Water must not enter a servo motor between its rear bracket and the encoder's cap; this part seals that joint to IP55. Sizes are from the shaft axis. The bracket's face is flat out to 29.1 mm, with a round pad 39.6 mm across standing 2.5 mm proud in the middle. Outside, the cap's wall is a 50.8 mm round with a pedestal 23.8 mm wide that reaches 29 mm up. Four notches clear the cap's screws at (±18.4, ±18.4): their walls lie 14.8 mm from the axis and their corners have a 3.6 mm radius. The cap's wall is 2.2 mm thick, and its feet hold the gap at 1.2 mm. The joint may reach 100 °C, with some oil about. 30,000 are needed a year.

The joint is flat, so sheet cut on a steel-rule die does the job without a mould. Nitrile stands the oil; 100 °C is about its limit.

I take 1.5 mm sheet. The feet stop the cap at 1.2 mm, which squeezes the rubber by 20% however hard the screws are turned.

The outside follows the cap's wall, notches included, so the rubber stays clear of screws and feet. At the pedestal it stops at 28.5 mm, inside the flat part of the bracket. The 40 mm hole drops over the pad with 0.2 mm all round, and the pad holds the gasket in place while the cap goes on. The narrowest land, beside the screw notches, is 2.4 mm and covers the cap's 2.2 mm wall.

The part in build123d (millimetres):

```python
"""Cap gasket."""

from math import hypot
from build123d import *

PAD_D = 39.6
GASKET_T = 1.5
CAP_D = 50.8
CAP_GROOVE_FROM_AXIS = 14.8
CAP_SCREW_XY = 18.4
PEDESTAL_W, PEDESTAL_TOP = 23.8, 29


def cap_outline(wall, top, corner):
    """The cap's section at its mouth, inset by a wall: a round with four screw grooves and a pedestal up to top."""
    span = 2 * CAP_GROOVE_FROM_AXIS + CAP_D
    with BuildSketch() as outline:
        Circle(CAP_D / 2 - wall)
        Rectangle(PEDESTAL_W - 2 * wall, top, align=(Align.CENTER, Align.MIN))
        with GridLocations(span, span, 2, 2):
            RectangleRounded(CAP_D + 2 * wall, CAP_D + 2 * wall, CAP_SCREW_XY - CAP_GROOVE_FROM_AXIS + wall, mode=Mode.SUBTRACT)
        edge = [v for v in outline.vertices() if abs(hypot(v.X, v.Y) - (CAP_D / 2 - wall)) < 0.01 and min(abs(v.X), abs(v.Y)) > PEDESTAL_W / 2 - wall + 0.01]
        fillet(edge + [v for v in outline.vertices() if v.Y > top - 0.01], corner)
    return outline.sketch


with BuildPart() as gasket:
    with BuildSketch():
        add(cap_outline(0, PEDESTAL_TOP - 0.5, 1.4))
        Circle(PAD_D / 2 + 0.2, mode=Mode.SUBTRACT)
    extrude(amount=GASKET_T)

result = gasket.part
```
